In a robotic mower's dry chassis, this part guides the blade motor's cup up and down and carries the gears that lift it. Heights count from its seat: eight bosses for 3.5 mm screws on a 152 mm circle, the first 22.5° off the line to the knob. The cup, 72 mm across, slides 40 mm on the axis; two 8 mm lugs, square to that line, travel from 26 to 66 mm high and must not turn. A cam ring of 80 mm bore turns round the guide from 3 mm up. Its 6.5 mm peg, at 53 mm radius opposite the knob, must stop at ±60° against 113 N. An idler of 9.15 mm bore turns 86 mm from the axis, and an 8 mm knob shaft at 128 mm; both gears start 8 mm up. Beside the shaft, 13.8 mm square to the line, an 8 mm ball needs a sprung seat from -12 mm. A rubber lip, 2.5 mm thick and 104 to 117 mm across, is clamped 2 mm under the seat. Yearly need: 40,000.

Gear centres, cam and cup must agree with each other, so I put all their seats into one moulding. PA6-GF30 is stiff enough for the pins and stops.

A sleeve stands through a 3 mm plate. It guides the cup at a waist of 36.2 mm radius, 21 mm below the seat, with 0.2 mm of play. The lugs run in two slots at least 47 mm higher, and that distance keeps the cup's tilt small. The waist is also where the two cores of the bore meet, so both ends can have draft.

The plate squeezes the rubber lip from 2.5 to 2 mm. A tongue with two ribs carries the idler's pin, the shaft's bearing and the ball's well. The shaft bearing is 14 mm long.

Two pegs of 6.5 mm stop the cam at ±60°. With 113 N acting about 3 mm above the plate, they bend at some 13 MPa.

The model, in CadQuery:

```python
"""Guide drum. z counts from the ground, so the seat lies at SEAT_Z = 132; the cup's axis is x = y = 0, and the knob lies on +x."""

import math
import cadquery as cq

PILOT = {2.2: 1.6, 2.9: 2.1, 3.5: 2.6, 4.2: 3.1, 5.5: 4.1}  # holes for thread-forming screws, at their bottom
DISC_X = -155
CUT_Z = 40
CUT_TRAVEL = 20
CUP_R = 36
LUG_Z = 138
LUG_D = 8
SEAT_Z, SEAT_R, DRUM_BOLTS, SLEEVE_FOOT, SLEEVE_TOP = 132, 55, 76, 108, 204
MODULE, CAM_TEETH, IDLER_TEETH, PINION_TEETH, GEAR_Z, GEAR_W = 2, 66, 20, 22, 140, 8
IDLER_X = DISC_X + MODULE * (CAM_TEETH + IDLER_TEETH) / 2
KNOB_X = IDLER_X + MODULE * (IDLER_TEETH + PINION_TEETH) / 2
CAM_SWING = 180 * PINION_TEETH / CAM_TEETH  # for half a turn of the knob
RAMP_R, STOP_R, STOP_D = (40, 43.8), 53, 6.5
DETENT_R = 13.8
DETENT_BALL = 8
KNOB_SHAFT_D = 8


def slope(degrees):
    return math.tan(math.radians(degrees))


def pad(length, width, root, tip, draft):
    """A rectangle that has its size at the height `root`, and narrows by the draft toward `tip`."""
    plane = cq.Plane(origin=(0, 0, root), xDir=(1, 0, 0), normal=(0, 0, 1 if tip > root else -1))
    return cq.Workplane(plane).rect(length, width).extrude(abs(tip - root), taper=draft)


def turned(*profile):
    """A body of revolution about z, from points (radius, z)."""
    return cq.Workplane("XZ").polyline(profile).close().revolve(360, (0, 0), (0, 1))


def peg(d, root, tip, draft=1.0):
    """A round boss or hole, d across at its tip and wider by the draft toward its root."""
    return turned((0, root), (d / 2 + abs(tip - root) * slope(draft), root), (d / 2, tip), (0, tip))


def pilot(screw, mouth, bottom):
    return peg(PILOT[screw], mouth, bottom, 0.55)


PLATE_Z = SEAT_Z + 3
STOP_ANGLE = CAM_SWING + 2 * math.degrees(math.asin(STOP_D / 2 / STOP_R))
DETENT_AT, DETENT_FLOOR = (KNOB_X - DISC_X, DETENT_R, 0), SEAT_Z - 12
DRUM_WAIST = SLEEVE_FOOT + 3  # the cup is guided there, and by its lugs in their slots, 47 higher at the least; it rocks by 0.5 degrees at the most about the lugs' line, and by up to 1 about the knob's line if one lug lifts off its ramp

idler, knob = (IDLER_X - DISC_X, 0, 0), (KNOB_X - DISC_X, 0, 0)

# plate
drum = cq.Workplane("XY", origin=(0, 0, SEAT_Z)).circle(DRUM_BOLTS + 6).extrude(3)
drum = drum.union(
    cq.Workplane("XY", origin=(knob[0] / 2 + 10, 0, SEAT_Z))
    .rect(knob[0], 48)
    .extrude(3)
    .edges("|Z")
    .fillet(12)
)

# sleeve, with the cup's bore and the slot for its lugs
drum = drum.union(peg(2 * RAMP_R[0] - 1.9, PLATE_Z, SLEEVE_TOP, 0.55))
drum = drum.union(peg(2 * RAMP_R[0] - 2, SEAT_Z, SLEEVE_FOOT, 0.55))
drum = drum.cut(
    turned(
        (0, SLEEVE_FOOT),
        (CUP_R + 0.8, SLEEVE_FOOT),
        (CUP_R + 0.23, SLEEVE_FOOT + 0.6),
        (CUP_R + 0.2, DRUM_WAIST),
        (CUP_R + 1.1, SLEEVE_TOP),
        (0, SLEEVE_TOP),
    )
)
drum = drum.cut(pad(LUG_D + 1.2, 2 * RAMP_R[1], SLEEVE_TOP, CUT_Z - CUT_TRAVEL + LUG_Z - LUG_D / 2 - 1, 0.55))

# ribs under the plate's arm
rib_start, rib_end = SEAT_R + 14, knob[0] + 12
for y in (-22.4, 22.4):
    rib = pad(rib_end - rib_start, 3, SEAT_Z + 1, SEAT_Z - 7, 0.6)
    drum = drum.union(rib.translate(((rib_start + rib_end) / 2, y, 0)))

# stops
for way in (-1, 1):
    a = math.radians(180 + way * STOP_ANGLE)
    stop = peg(STOP_D, PLATE_Z, GEAR_Z - 0.5, 0.6)
    drum = drum.union(stop.translate((STOP_R * math.cos(a), STOP_R * math.sin(a), 0)))

# idler's pivot
drum = drum.union(
    turned(
        (0, PLATE_Z),
        (6.1, PLATE_Z),
        (6, GEAR_Z),
        (4.5, GEAR_Z),
        (4.4, GEAR_Z + GEAR_W + 0.3),
        (0, GEAR_Z + GEAR_W + 0.3),
    ).translate(idler)
)
drum = drum.cut(pilot(3.5, GEAR_Z + GEAR_W + 0.3, PLATE_Z - 0.5).translate(idler))

# knob's bearing
drum = drum.union(
    turned(
        (0, SEAT_Z - 6), (7, SEAT_Z - 6), (7.1, SEAT_Z), (7.1, PLATE_Z), (7, GEAR_Z), (0, GEAR_Z)
    ).translate(knob)
)
drum = drum.cut(
    turned(
        (0, SEAT_Z - 6),
        (KNOB_SHAFT_D / 2 + 0.2, SEAT_Z - 6),
        (KNOB_SHAFT_D / 2 + 0.08, PLATE_Z),
        (KNOB_SHAFT_D / 2 + 0.15, GEAR_Z),
        (0, GEAR_Z),
    ).translate(knob)
)

# detent's well, tied to the bearing
drum = drum.union(
    turned(
        (0, DETENT_FLOOR - 2.5),
        (6.1, DETENT_FLOOR - 2.5),
        (6.3, SEAT_Z),
        (6.3, PLATE_Z),
        (6.2, GEAR_Z - 0.5),
        (0, GEAR_Z - 0.5),
    ).translate(DETENT_AT)
)
for root, tip in ((SEAT_Z, SEAT_Z - 5.5), (PLATE_Z, GEAR_Z - 1)):
    drum = drum.union(pad(6, 3, root, tip, 0.6).translate((knob[0], 7.5, 0)))
drum = drum.cut(peg(DETENT_BALL + 0.05, GEAR_Z, DETENT_FLOOR, 0.5).translate(DETENT_AT))

# bolt holes
drum = drum.cut(
    cq.Workplane("XY", origin=(0, 0, SEAT_Z))
    .polarArray(DRUM_BOLTS, 22.5, 360, 8)
    .circle(3.9 / 2)
    .extrude(PLATE_Z - SEAT_Z)
)

result = drum
```
